- Holds the electrical units inside a sealed, dry cabinet; it is wired on the bench and goes in complete.
- Datum: cabinet centre line and underside; the back wall's inner face.
- Opening to pass: 468 wide, 357 high.
- Back wall: four M5 studs at x = ±218, z = 120 and 352.
- An air manifold on the same wall reaches up to z = 81.
- Two M8 bolt heads on the same wall, at x = ±153, z = 315, stand 6.3 mm off it.
- Right wall: the emergency stop's contacts reach in to x = 207, at z = 281 to 319; they are fitted after the panel.
- Power supply: 159 x 97, M3 threads in its back on 117 x 77.
- Computer: 188 x 116, M4 screws from the front on 176 x 90.
- Controller board: 150 x 100, six M3 points, 70 apart across and 90 up.
- Rail: 170 long, M4 screws from the front 154 apart, with units up to 99 high.
- Total mass: about 2.4 kg.
- 60 panels a year.

Inside a dry cabinet stainless brings nothing, so the panel is galvanised sheet, 2.66 mm, laser-cut and folded. It needs no finishing.

The face is 400 x 276 mm, from z = 98 to 374, which starts 17 mm above the air manifold. Supply and board sit on top, computer and rail below, so all four fit side by side in two columns.

Each side folds back and then outward into a foot. The face stands 18 mm off the wall, with 15.3 mm behind it for nuts and screw heads. Over the feet the panel is 458 mm wide and passes the opening with 5 mm a side. It goes in before the emergency stop's contacts, which would stand 22 mm in the right foot's way; they come off again before it is taken out.

The foot holes are 6.6 mm over M5 studs, to slip on easily with everything mounted. An M5 nut's face is only about 6.9 mm across and would bear on a rim of 0.15 mm, so each nut gets an M5 washer, 10 mm wide, which bears on a rim of 1.7 mm. Foot, washer and nut take 2.66 + 1 + 4.7 = 8.4 mm of the 10.5 mm that a stud stands off the wall. Computer and rail get pressed-in M4 nuts and the board pressed-in standoffs. The supply is screwed from behind, through 3.4 mm holes, before the panel goes in.

The model, in CadQuery:

```python
"""Mounting panel. x and z are measured from the cabinet's centre line and underside; y = 0 is the front of the panel's face, 18 mm before the back wall's inner face, and y grows toward the wall."""

import cadquery as cq

SHELF_T = 2.66
BEND_R = 2.7
CLEAR = {3: 3.4, 4: 4.5, 5: 5.5, 6: 6.6, 8: 9}  # clearance holes
CLINCH = {4: 5.4, 5: 6.4, 6: 8.7}  # holes for clinch nuts, by thread
PANEL_X, PANEL_FOOT, PANEL_D, PANEL_Z, PANEL_STUDS = 200, 29, 18, (98, 374), (218, (120, 352))
SUPPLY_AT, SUPPLY_HOLES = (-108, 316), (117, 77)
COMPUTER_AT, COMPUTER_HOLES = (-98, 178), (176, 90)
BOARD_AT = (100, 314)
BOARD_HOLES = (70, 90)
STANDOFF_D = 4.2
DIN_AT = (100, 172)
DIN_HOLES = 154
SIDES = (-1, 1)


def grid(at, pitch):
    return [(at[0] + i * pitch[0] / 2, at[1] + k * pitch[1] / 2) for i in SIDES for k in SIDES]


PANEL_STUD_SPOTS = [(side * PANEL_STUDS[0], z) for side in SIDES for z in PANEL_STUDS[1]]
BOARD_SPOTS = [(i * BOARD_HOLES[0], k * BOARD_HOLES[1] / 2) for i in (-1, 0, 1) for k in SIDES]
STANDOFF_SPOTS = [(BOARD_AT[0] + x, BOARD_AT[1] + z) for x, z in BOARD_SPOTS]
DIN_SPOTS = [(DIN_AT[0] + side * DIN_HOLES / 2, DIN_AT[1]) for side in SIDES]

t = SHELF_T
s = BEND_R + t  # outer bend radius

# Right half of the bent section: face, web and foot
panel = (
    cq.Workplane("XY", origin=(0, 0, PANEL_Z[0]))
    .moveTo(0, 0)
    .lineTo(PANEL_X - s, 0)
    .tangentArcPoint((PANEL_X, s), relative=False)
    .lineTo(PANEL_X, PANEL_D - s)
    .tangentArcPoint((PANEL_X + BEND_R, PANEL_D - t), relative=False)
    .lineTo(PANEL_X + PANEL_FOOT, PANEL_D - t)
    .lineTo(PANEL_X + PANEL_FOOT, PANEL_D)
    .lineTo(PANEL_X + BEND_R, PANEL_D)
    .tangentArcPoint((PANEL_X - t, PANEL_D - s), relative=False)
    .lineTo(PANEL_X - t, s)
    .tangentArcPoint((PANEL_X - s, t), relative=False)
    .lineTo(0, t)
    .close()
    .extrude(PANEL_Z[1] - PANEL_Z[0])
    .mirror("YZ", union=True)
)

# Holes, drilled from the front
panel = (
    panel.copyWorkplane(cq.Workplane("XZ"))
    .pushPoints(PANEL_STUD_SPOTS)
    .hole(CLEAR[6])  # wide over M5 studs, to slip on easily; each nut has a washer
    .pushPoints(grid(SUPPLY_AT, SUPPLY_HOLES))
    .hole(CLEAR[3])
    .pushPoints(STANDOFF_SPOTS)
    .hole(STANDOFF_D)
    .pushPoints(grid(COMPUTER_AT, COMPUTER_HOLES) + DIN_SPOTS)
    .hole(CLINCH[4])
)

result = panel
```
